A camera looks out of a kiosk through a ring set in the front panel. This part holds that ring from inside.
- The ring has an M74 x 1 male thread that stands 4.5 mm out behind the panel. The panel's hole is 74.6 mm.
- Tightening must squeeze a rubber washer under the ring's front shoulder from 2 to 1.6 mm.
- A lens 62 mm across moves inside the ring, so nothing may reach inward past the thread.
- A foam light seal, 86 mm outside and 61.5 mm inside, is glued to the back of this part after it is tightened.
- Room: 55 mm radius about the lens axis.
- It is tightened once from inside the body, where fingers get little grip.
- Indoor use; 100 pieces a year.

This is a flat ring nut. It is turned and threaded in one set-up from 6061-T6 tube, which saves boring out a solid bar.

The thickness is 4.5 mm, the length of thread that the ring offers. That gives four and a half turns at 1 mm pitch, and the nut ends level with the ring. The outside is 88 mm. Against the 74.6 mm hole this leaves a bearing band 6.7 mm wide on the panel, and the back is wide enough for the 86 mm foam.

A hexagon would need a very large spanner in a tight place. Two 3 mm holes on an 81 mm circle take a pin spanner instead. They sit midway between thread and rim, with 2 mm of metal on each side. The foam covers them, so it goes on only once the nut is tight.

CAD program (build123d, mm):

```python
"""Port insert. Screws on to the ring from inside, and clamps it to the panel, whose back lies on z = 0."""

from build123d import *

PORT_THREAD = 74
INSERT_D, INSERT_T, INSERT_PCD, INSERT_HOLE = 88, 4.5, 81, 3  # the ring's nut, with two holes for a pin spanner
DOWN = (Align.CENTER, Align.CENTER, Align.MAX)

with BuildPart() as insert:
    Cylinder(INSERT_D / 2, INSERT_T, align=DOWN)
    Hole(PORT_THREAD / 2)
    with PolarLocations(INSERT_PCD / 2, 2):
        Hole(INSERT_HOLE / 2)

result = insert.part
```
